Returned balls drop behind the table's end and have to roll to a hopper in the middle. This part is the right-hand trough. Annual need: 3,000.

x runs from the table's middle, y back from its end line, z up from the playing surface.

- The table ends at x = 762.5. A clamp occupies x up to 62 near the end line.
- The hopper's rim is level with the table, out to x = 135 and from y = 11 to 419. Its side wall is open from y = 52 to 384 down to a sill at z = -58. It has an M4 insert at (108, 20).
- A support rod runs from (36, 430) to (786, 315), 10 above the table. Its two clips take M4 screws at (275, 407) and (750, 335).

The trough carries a share of 250 balls of 2.7 g. A hand may press with 20 N on the outer corner, which the rod takes. Users lift trough and rod off together, without tools.

A tray over 700 mm long and under 60 deep, at 3,000 a year, suits vacuum forming: it needs only a one-sided mould. The ABS is 2.25 mm thick as formed, then trimmed and drilled.

The floor falls 3° toward the hopper. Its underside is 56 mm below the table at the hopper and about 23 at the tip. The front wall leans 40°, the outer and rear walls 25°, and the floor's edges are rounded to about 10 mm, so the sheet draws evenly and balls do not lodge.

Two slanting walls lead the balls into a spout. It ends at x = 128, inside the hopper's wall and just above the sill, so no ball meets a step or a gap.

The rim lies on the table with a 20 mm lip over the end line, and on the hopper. One thumb screw holds it there. The rear flange follows the rod and hangs on its two clips, so the hand's load goes into steel.

The model, in build123d:

```python
"""Right wing. x and y are the brief's; the playing surface lies at z = 260."""

import math
from functools import cache
from build123d import *

TABLE_Z = 260
MESH_T = 0.5
CLEAR_M4 = 4.5
MID_Y, POST_Y = 215, 8  # middle of the hopper; front face of the frame that carries it
JAW_W = 124
HOPPER_L = 372
HOPPER_RIM = 18
SHOULDER_Z = 192
SILL = (52, 384)
WING_ROOT, WING_TIP, WING_LIP, WING_FRONT = 136, 795, 20, 6
WING_FLOOR, WING_FALL = 204, 3  # underside at the root; degrees
WING_T, WING_EDGE, WING_SPOUT, WING_TAB = 2.25, 10, 128, 96  # wall as formed; the spout ends inside the hopper, the rear tab on its rim
WING_SCREW = (108, 20)
ROD_D = 12.7
SOCKET_D = 15.875
ROD_Y = 2 * MID_Y - POST_Y + SOCKET_D / 2
SLEEVE_D = ROD_D + 2 * MESH_T
CLIP_T = 0.8
CLIP_FOOT = 14
RIM_Z = TABLE_Z + WING_T + CLIP_T + SLEEVE_D / 2
RIM_TIP = Vector(786, 315, RIM_Z)
RIM_KNEE = Vector(36, ROD_Y, RIM_Z)
RIM_BOLTS = [240, 720]  # from the knee
X, Y, Z = Vector(1, 0, 0), Vector(0, 1, 0), Vector(0, 0, 1)
CUT = Mode.SUBTRACT


def tan(degrees):
    return math.tan(math.radians(degrees))


def outline(*corners):
    """A polygon; a third number rounds that corner."""
    face = Face(Wire.make_polygon([(c[0], c[1], 0) for c in corners]))
    for x, y, radius in (c for c in corners if len(c) == 3):
        face = face.fillet_2d(radius, [face.vertices().sort_by_distance((x, y, 0))[0]])
    return face


def peg(at, way, d, length, draft=1):
    """A pin that is d across at its start and narrows by its draft."""
    plane = Plane(at, z_dir=way)
    return Solid.make_cone(d / 2, d / 2 - length * tan(draft), length, plane) if draft else Solid.make_cylinder(d / 2, length, plane)


RIM_WAY = (RIM_TIP - RIM_KNEE).normalized()
RIM_BACK = Z.cross(RIM_WAY)
RIM_CLIPS = [RIM_KNEE + RIM_WAY * far for far in RIM_BOLTS]
RIM_HOLES = [clip + RIM_BACK * CLIP_FOOT for clip in RIM_CLIPS]
WING_HOLES = [WING_SCREW, *[(p.X, p.Y) for p in RIM_HOLES]]


def rim_y(x):
    """The rim rod's line, which the wing's rear edge follows."""
    return RIM_KNEE.Y + (x - RIM_KNEE.X) * RIM_WAY.Y / RIM_WAY.X


TRAY_WALLS = [  # a point of the rim, the way that the wall faces, and its lean; the last three lead the balls into the spout and close it for forming
    ((WING_ROOT, WING_FRONT), -Y, 40), ((WING_TIP - 12, 0), X, 25), ((WING_ROOT, rim_y(WING_ROOT) - 8), RIM_BACK, 25),
    ((WING_ROOT, SILL[0] + 4), -X - Y, 10), ((WING_ROOT, SILL[1] - 4), Y - X, 10), ((WING_SPOUT - 20, 0), -X, 10),
]


@cache
def wing_skin(depth):
    """All that lies above the right wing's sheet, from depth over its underside; the floor falls toward the hopper."""
    rim, floor = TABLE_Z + depth, Plane((WING_ROOT, 0, WING_FLOOR), z_dir=Z.rotate(Axis.Y, -WING_FALL))
    sheet = outline((0, -3 * WING_LIP), (WING_TIP + 2 * WING_LIP, -3 * WING_LIP), (WING_TIP + 2 * WING_LIP, ROD_Y + WING_LIP), (0, ROD_Y + WING_LIP))
    with BuildPart() as skin:
        extrude(Pos(0, 0, rim) * sheet, rim - SHOULDER_Z, -Z)
        split(bisect_by=floor.offset(depth))
        for point, way, lean in TRAY_WALLS:
            split(bisect_by=Plane((*point, TABLE_Z), z_dir=Z * tan(lean) - way.normalized()).offset(depth))
        fillet([edge for edge in skin.edges() if edge.center().Z < rim - 1], WING_EDGE - depth)
        mouth = skin.faces().sort_by(Axis.Z)[-1]
        extrude(Pos(0, 0, rim) * sheet, WING_LIP, Z)
        fillet([edge for edge in skin.edges() if mouth.distance_to(edge @ 0.5) < 0.01], WING_T + depth)
    return skin.part


def wing_plan():
    """The line that the router trims."""
    inner, front, back, flange = JAW_W / 2 + 1, MID_Y - HOPPER_L / 2, MID_Y + HOPPER_L / 2, CLIP_FOOT + 8
    knee = RIM_KNEE.X + (back + HOPPER_RIM - flange - RIM_KNEE.Y) * RIM_WAY.X / RIM_WAY.Y
    outer = [(inner, -WING_LIP, 4), (WING_TIP - 20, -WING_LIP, 8), (WING_TIP, 12, 8), (WING_TIP, rim_y(WING_TIP) + flange, 10), (knee, back + HOPPER_RIM, 50)]
    return outline(*outer, (WING_TAB, back + HOPPER_RIM, 4), (WING_TAB, back, 4), (WING_SPOUT, back, 9), (WING_SPOUT, front, 9), (inner, front, 4))


@cache
def make_right_wing():
    """It lies on the table and the hopper and hangs on its rim rod; with one thumb screw out, both lift off together."""
    with BuildPart() as wing:
        extrude(Pos(0, 0, SHOULDER_Z) * wing_plan(), TABLE_Z + 2 * WING_T - SHOULDER_Z, Z)
        add(wing_skin(0), mode=Mode.INTERSECT)
        add(wing_skin(WING_T), mode=CUT)
        add([peg((x, y, TABLE_Z), Z, CLEAR_M4, WING_T, 0) for x, y in WING_HOLES], mode=CUT)
    return wing.part


result = make_right_wing()
```
